The top link of a tractor's front linkage keeps a tank frame upright. It is pinned between two equal plates on the frame; this part is one of them.

- Datum: the pin's axis. The pin is 25.4 mm, and the plates leave 52 mm between them for the link.
- The frame's flat rear face is 70 mm from the pin. A top rail with a wall of only 3 mm spans from 40 mm above the pin to 62 mm below it.
- Below the rail stands a post, 76.2 mm wide with a 5 mm wall. A brace meets its far side 115 mm below the pin.
- Pull with full tanks: 14 kN at rest, 42 kN on a 3 g bump, shared by both plates.
- A stop for the pin's head, 36 mm wide, is welded beside the hole, from 15.4 to 31.4 mm below the axis.
- Outdoors; 500 a year.

The thin rail is the problem. Welded to it alone, the plates would pull its 3 mm wall out of shape. I therefore run each plate 155 mm down from the pin, so that 93 mm of its root lies on the post and reaches 40 mm past the axis of the brace, which takes the pull onward. The upper end stops level with the rail's top.

Each plate carries 21 kN. In 9.53 mm S355 the eye has a 36 mm radius round a 25.7 mm hole. The steel left beside the hole, 2 x 23 x 9.53 mm, sees about 48 MPa, and the hole's wall about 87 MPa. The same radius leaves room for the pin's stop.

The outline tapers from the 195 mm root to the eye, and the laser cuts it with the hole in one pass. The edges are brushed, because the driver's hands work here when coupling.

The model, in build123d:

```python
"""Top link plate. Half of the front top link's clevis; the pin is at the origin, and y points down. It spans the rear rail, and leads the pull into the post and the brace."""

import math
from build123d import *

PLATE_10 = 9.53
EDGE_BREAK = 0.3  # brushed on both sides of the sheet edges that a hand meets, before coating
TOP_PIN = 25.4
MAST_HEIGHT = 610
LINK_PIN = (-605, 435)
TOP_OFF = 70
CAGE_AT, CAGE = (0, -5800, 335), (1780, 1200, 750)
CAGE_PIN_Z = LINK_PIN[1] - CAGE_AT[2]
BRACE_Z = (100, 595)
TOP_TAIL_Z = BRACE_Z[1] - 40
SUB = Mode.SUBTRACT


def wrap(*corners):
    """A face whose outline runs anticlockwise through points (u, v) and round circles (u, v, radius); a negative radius is a hollow."""
    rings = [(Vector(c[0], c[1]), c[2] if len(c) > 2 else 0) for c in corners]
    lines = []
    for (a, ra), (b, rb) in zip(rings, rings[1:] + rings[:1]):
        turn = math.atan2((b - a).Y, (b - a).X) - math.acos((ra - rb) / (b - a).length)
        out = Vector(math.cos(turn), math.sin(turn))
        lines.append((a + out * ra, b + out * rb))
    edges = []
    for (a, b), (c, _) in zip(lines, lines[1:] + lines[:1]):
        edges.append(Edge.make_line(a, b))
        if (c - b).length > 1e-6:
            edges.append(Edge.make_tangent_arc(b, b - a, c))
    return Face(Wire(edges))


def holes(d, way, depth, points):
    """Holes from each point along way. A hole at a thread's major diameter is tapped."""
    add([Solid.make_cylinder(d / 2, depth + 1, Plane(Vector(p) - way, z_dir=way)) for p in points], mode=SUB)


def through(d, plane, points, reach=30):
    """Holes through a plate that lies about the plane, at its (u, v) points."""
    holes(d, plane.z_dir, 2 * reach, [plane.from_local_coords((*p, -reach)) for p in points])


def break_edges(sheet, t, size, below=math.inf):
    """Chamfers both sides of a sheet's long cut faces, up to the height `below`. Size 0 leaves them as the laser cuts them."""
    across = lambda edge: abs(edge.length - t) < 1e-3
    cut = [face for face in sheet.faces() if face.area > 100 * t and face.center().Z < below and any(map(across, face.edges()))]
    if size:
        chamfer([edge for face in cut for edge in face.edges() if not across(edge)], size)


edge = EDGE_BREAK

top, end = (CAGE_PIN_Z + MAST_HEIGHT - z for z in (CAGE[2], TOP_TAIL_Z))
with BuildPart() as plate:
    extrude(Plane.YZ * wrap((top, -TOP_OFF), (end, -TOP_OFF), (end - 10, 10 - TOP_OFF, 10), (0, 0, 36)), PLATE_10 / 2, both=True)
    break_edges(plate, PLATE_10, edge)
    through(TOP_PIN + 0.3, Plane.YZ, [(0, 0)])

result = plate.part
```
